When a small survey boat is set down on a pond's plastic liner, its stern must stand on something that spares both the liner and the thrusters. One such foot goes under each hull, 50 a year in all.

Heights are from the hull's flat bottom, lengths aft of midships:

- The bottom is flat to 420 mm aft. A rubbing strip 10 mm deep runs along it and ends at 247 mm; the foot starts behind that.
- Behind it hangs a thruster: its nose begins at 461 mm, and its nozzle reaches 40 mm down. The foot must reach lower and push folds of liner down before they meet the nozzle.
- Fixing: two steel bushes on the foot's centre line, at 285 and 380 mm. Each is 13 mm in diameter and 6 mm long, then has a flange 18 mm in diameter and 3 mm thick. They are screwed hard to the hull from below and must stay clear of the liner.
- Load: 140 N on each foot, with the boat tipped 3° bow down, and dragging.
- Water and sun, 5 to 42 °C.

Sliding on a liner calls for a tough, slippery plastic, so I mill the foot from HDPE sheet. It is 25 mm thick and 50 mm deep, which puts it 10 mm below the nozzle.

The leading edge slopes down at about 24°, from 8 mm deep at 249 mm aft to full depth at 345 mm. A fold of liner is pressed down along it and passes under the nozzle. Both lower corners have a 15 mm radius and the lower edges 2 mm, so the foot's outline has no sharp edge when it stands bow down or is dragged.

HDPE creeps under a clamp, so the screws' pull stays in the bushes. Holes of 13.5 mm pass their bodies, and 18.5 mm counterbores from below leave 6 mm of plastic between flange and hull. The flanges keep the foot without squeezing it. They end 9 mm below the hull, well up inside the foot and away from the liner.

The counterbores have one mouth in the sole and one in the slope that the folds slide along. Left sharp, they could cut the liner, so both are rounded by 1 mm. That is also why the lower edges have no more than 2 mm: the walls beside the mouths are 3.25 mm thick, and a 3 mm rounding would leave only 0.25 mm of that flat. With 2 mm, 1.25 mm is left, which takes the mouths' 1 mm and keeps 0.25 mm flat between the two.

The part in CadQuery (millimetres):

```python
"""Skeg."""

import cadquery as cq

KEEL = 50
STRIP_R = 3
BUSH_D = 13
BUSH_L = 6
BUSH_FLANGE = 18
BUSH_PLAY = 0.5
SKEG = ((249, 0), (249, -8), (345, -KEEL), (410, -KEEL), (419, 0))  # y, height from the keel: it reaches 10 below the nozzle
SKEG_T, SKEG_R, SKEG_SCREW_Y = 25, 15, (285, 380)
SKEG_EDGE_R, SKEG_MOUTH_R = 2, 1  # lower edges, and the counterbores' mouths: 0.25 stays flat between them


def make_skeg():
    """Carries the stern ashore, and sweeps the liner's folds under the nozzle."""
    skeg = (
        cq.Workplane("YZ")
        .polyline(SKEG)
        .close()
        .extrude(SKEG_T / 2, both=True)
        .edges("|X and <Z")
        .fillet(SKEG_R)
        .edges(cq.selectors.NearestToPointSelector((0, *SKEG[1])))
        .fillet(2 * STRIP_R)
        .edges("(<X or >X) and (not >Z)")
        .fillet(SKEG_EDGE_R)
    )
    below = cq.Plane(origin=(0, 0, -KEEL), xDir=(0, 1, 0), normal=(0, 0, -1))
    skeg = (
        skeg.copyWorkplane(cq.Workplane(below))
        .pushPoints([(y, 0) for y in SKEG_SCREW_Y])
        .cboreHole(BUSH_D + BUSH_PLAY, BUSH_FLANGE + BUSH_PLAY, KEEL - BUSH_L)
    )
    mouths = skeg.edges().filter(
        lambda e: e.geomType() != "LINE"
        and abs(e.Center().x) < BUSH_FLANGE / 2
        and e.Center().z < -2 * BUSH_L
    )
    return mouths.fillet(SKEG_MOUTH_R)  # the liner slides over them


result = make_skeg()
```
